Outlet of a 5.5 L milk tank, and the mouth that a float closes below it. Datum: the tank floor's underside, z = 0.

- Tank: floor 0.8 mm thick, with a 22 mm hole; milk up to 122 mm deep.
- Tap plug: hollow, open below, with a taper of 1 in 6 on diameter, 16 mm at z 13, ending at z -1. Its 7 mm side port is at z 4.8, at 0° when shut and 90° when open.
- A 3 mm stop pin sticks out of the plug to 12 mm radius at z 11.5, at 180° when shut and 270° when open. This piece must stop it at both.
- Float: a top, flat over its middle 29 mm, that rises from z -23.2 and must shut the outlet at z -20. It can push with 0.23 N.
- Flow: over 50 L/h. The tank should drain almost dry.
- Washed daily; 3,000 a year.

A taper, a port and a float mouth on one axis make this a turned piece, from 304 bar, to be welded into the tank. A 28 mm flange lies under the floor, and the 21.9 mm body passes up through the hole.

The taper is bored to match the plug and runs on to z -2, 1 mm past its end, so the plug can settle as it wears. The 7 mm port faces 90°, with its lower edge 0.5 mm above the tank's floor.

A quarter of the rim is milled away, 3.5 mm deep and wider by the pin's radius at each end. Its two faces stop the pin at shut and open. Its floor, at z 9.5, lies 0.5 mm under the pin, so the plug can settle by 0.5 mm, not the full 1 mm, before the pin holds it off its taper.

Below, an 8 mm bore runs to z -20. A full tank presses on the float there with 1.44 kPa × 50 mm² = 0.07 N, well under its 0.23 N; a mouth over 14 mm wide could not be shut. The outside tapers to a narrow 9 mm face, which the float meets.

CAD program (OpenSCAD, mm):

```openscad
// Tap seat.

$fn = 96;
eps = 0.01;

PIN_D = 3;
SEAT_D = 22;
SEAT_TOP = 13;
NOZZLE_L = 20;
TAP_BORE = 8;
TAP_PORT = 7;
TAP_PORT_Z = 4.8;
TAPER_R = 8;
TAPER_L = 15;
STOP_DEPTH = 3.5;
SEAT_OUT = [
    [4.5, -NOZZLE_L],
    [8, -NOZZLE_L + 3.5],
    [8, -4],
    [14, -4],
    [14, 0],
    [SEAT_D / 2 - 0.05, 0],
    [SEAT_D / 2 - 0.05, SEAT_TOP]
];
SEAT_IN = [
    [TAPER_R, SEAT_TOP],
    [TAPER_R - TAPER_L / 12, SEAT_TOP - TAPER_L],
    [TAP_BORE / 2, SEAT_TOP - TAPER_L],
    [TAP_BORE / 2, -NOZZLE_L]
];

// The solid that a profile sweeps round the z axis.
module turned(profile) {
    rotate_extrude()
        polygon(profile);
}

module port() {
    translate([0, 0, TAP_PORT_Z])
        rotate([-90, 0, 0])
            cylinder(d = TAP_PORT, h = SEAT_D);
}

module stop() {
    translate([PIN_D / 2 - SEAT_D, PIN_D / 2 - SEAT_D, SEAT_TOP - STOP_DEPTH])
        cube([SEAT_D, SEAT_D, STOP_DEPTH + eps]);
}

module seat() {
    difference() {
        turned(concat(SEAT_OUT, SEAT_IN));
        port();
        stop();
    }
}

seat();
```
